Operators open and shut our plasma chamber with a flat lever that swings a quarter turn on the door's face. Please design the grip at its end, which a hand pulls with about 40 N in any direction across the grip's axis.

Take the lever's outer face as zero, with the grip standing straight out from it. The lever is 10 mm stainless steel, 24 mm wide, and ends in a 12 mm radius about the grip's axis. It can be drilled or tapped there. The door's face is only 2 mm behind it, so nothing may stick out at the back. The grip need not turn on the lever, but it must not work loose.

It is used indoors, sometimes with gloves on. One per machine, 40 a year.

This is a plain knob, turned from 6061-T6 bar and powder-coated black. Forty a year would not repay a mould.

It is 65 mm long and widens from 20 mm at the lever to 26 mm, so a gloved hand doesn't slip off the end. The 20 mm foot stays within the lever's 24 mm width.

One M8 screw runs down the middle. A locking patch on its thread keeps it from backing out as the hand twists the grip at each quarter turn. Its head sits 31 mm above the lever, at the bottom of a 15 mm bore, so a stock 40 mm screw serves. It enters the lever by 9 of its 10 mm and can't scratch the door. With the head on the outer end, the screw would have to be 74 mm long.

A pull of 40 N at the tip tries to tilt the foot about its edge, against which the screw must hold 260 N (40 x 65 / 10). An M8 clamps far harder than that.

The model, in OpenSCAD:

```openscad
// Latch grip.

$fn = 96;

clear_8 = 9;
grip_l = 65;
grip_seat = 31;

// A profile of [diameter, z], revolved about z.
module turned(profile) {
    rotate_extrude()
        polygon([for (p = profile) [p[0] / 2, p[1]]]);
}

turned([
    [clear_8, 0],
    [20, 0],
    [26, grip_l - 15],
    [26, grip_l - 3],
    [20, grip_l],
    [15, grip_l],
    [15, grip_seat],
    [clear_8, grip_seat]
]);
```
